- Carries a motor's turning down through an aluminium ram to a worm gearbox.
- Datum: the gearbox's mounting face; heights run up.
- Gearbox input: 11 mm bore, open at -4 and closed at -29 mm, for a 4 mm key 16 long.
- Lower ball bearing: 12 mm bore, 11.8 to 19.8 mm. The shaft must slide in it.
- Middle bush: 12.3 mm bore, 370 to 390 mm.
- Upper ball bearing: 10 mm bore, 744 to 752 mm, held in the ram. It carries the shaft's weight.
- Clamp coupling: 10 mm bore, 764.5 to 776 mm.
- The shaft goes in from the top, and its key is fitted afterwards from below.
- 1,500 rpm, up to 3 N m. Twist at 3 N m: under 1.5 degrees.
- 300 a year.

Twist sets the diameter. At 12 mm, 3 N m over some 770 mm twists the shaft 0.8 degrees; at 10 mm it would be 1.7. So it is 12 mm ground C45 bar, used as bought over most of its 803 mm, with only the ends turned.

Between its bearings a 12 mm shaft whirls at about 2,700 rpm. That leaves room above 1,500 rpm. The middle bush has 0.15 mm of play all round, so it only limits bowing.

All steps get smaller towards the ends. The lower journal is 11.97 mm and slides in its bearing, because the aluminium ram grows more than the steel: about 0.17 mm for 20 degrees. The nose stops 2 mm short of the gearbox's bore end for the same reason.

The upper journal is ground to 10.005 mm for a light press fit. The bearing sits between a shoulder and a circlip groove, so the shaft hangs on it.

The model, in build123d:

```python
"""Long shaft, along z from its lower end, which lies 27 mm below the gearbox's mounting face.

The X values are places along the ram from another zero: the gearbox's mounting face is at -418.
"""

from collections import namedtuple
from types import SimpleNamespace
from build123d import *

LEAD_IN = 0.5  # chamfer of bores, spigots and shaft ends
SLIP = 0.03  # off the shaft or spigot of a slip fit
Key = namedtuple("Key", "width length shaft_depth hub_depth")  # DIN 6885 A
INPUT_KEY = Key(4, 16, 2.5, 1.8)
Bearing = namedtuple("Bearing", "bore outside width inner")  # inner: outside of the inner ring
B6000 = Bearing(10, 26, 8, 15.1)
B6001 = Bearing(12, 28, 8, 17.1)
CLIP_GROOVE_D = 9.6
CLIP_GROOVE_W = 1.1
RAM_L = 720
RAM_FOOT_X = -398
RAM_HEAD_X = RAM_FOOT_X + RAM_L
PLATE_T = 10
INPUT_D = 11
INPUT_DEPTH = 25
WORM_SHORT = 4
NEMA23_SHAFT = 8  # the shaft of the long NEMA 23 motors, 1.9 to 3 N m
TILT_COUPLING = SimpleNamespace(d=26, length=35, hub=11.5, bores=(10, NEMA23_SHAFT), screw=3, offset=8.5, seat=4, x=346.5, clock=55)
INPUT_KEY_AT = 12  # from the shaft's end
FOOT_BOSS = 10
FOOT_X = RAM_FOOT_X - FOOT_BOSS - PLATE_T  # the face that the tilt reducer stands on
STOP_SEAT = 6
MOUNT_X = RAM_HEAD_X + PLATE_T
SHAFT_D, SHAFT_NOSE, SHAFT_FLOAT = 12, 37, 48  # the foot bearing floats on the journal that ends at SHAFT_FLOAT
SHAFT_X = FOOT_X - WORM_SHORT - INPUT_DEPTH + 2  # 2 off the floor of the worm's bore, to grow into
SHAFT_L = TILT_COUPLING.x + TILT_COUPLING.hub - SHAFT_X
SHAFT_SHOULDER = MOUNT_X - STOP_SEAT - SHAFT_X
SHAFT_GROOVE = SHAFT_SHOULDER + B6000.width
HEAD_FIT = 0.005  # the head bearing is pressed on a journal that is ground to k5


def turned(outline, axis=Axis.Z, mode=Mode.ADD):
    """Revolves an outline of (radius, place along the axis) in the part that is being built."""
    with BuildSketch(Plane.XZ if axis == Axis.Z else Plane.YX) as half:
        Polygon(*outline, align=None)
    revolve(half.sketch.faces(), axis, mode=mode)


def keyway(key, shaft_d, at):
    """A closed keyway in a shaft along z, on its +x side."""
    with BuildSketch(Plane.YZ.offset(shaft_d / 2 - key.shaft_depth)) as slot:
        with Locations((0, at)):
            SlotOverall(key.length, key.width, rotation=90)
    extrude(slot.sketch, key.width, mode=Mode.SUBTRACT)


def long_shaft_outline(stock=0):
    """stock: left on the head bearing's journal for grinding."""
    nose, floating, body, end = (INPUT_D - SLIP) / 2, (B6001.bore - SLIP) / 2, SHAFT_D / 2, (B6000.bore - SLIP) / 2
    fixed = (B6000.bore + HEAD_FIT) / 2 + stock
    lower = [(nose - LEAD_IN, 0), (nose, LEAD_IN), (nose, SHAFT_NOSE), (floating, SHAFT_NOSE + 1), (floating, SHAFT_FLOAT), (body, SHAFT_FLOAT + 1)]
    upper = [(body, SHAFT_SHOULDER), (fixed, SHAFT_SHOULDER), (fixed, SHAFT_GROOVE), (end, SHAFT_GROOVE + CLIP_GROOVE_W),
             (end, SHAFT_L - LEAD_IN), (end - LEAD_IN, SHAFT_L)]
    return lower, upper


lower, upper = long_shaft_outline()
with BuildPart() as shaft:
    turned([(0, 0), *lower, *upper, (0, SHAFT_L)])
    with BuildSketch(Plane.XY.offset(SHAFT_GROOVE)):
        Circle(SHAFT_D / 2)
        Circle(CLIP_GROOVE_D / 2, mode=Mode.SUBTRACT)
    extrude(amount=CLIP_GROOVE_W, mode=Mode.SUBTRACT)
    keyway(INPUT_KEY, INPUT_D, INPUT_KEY_AT)

result = shaft.part
```
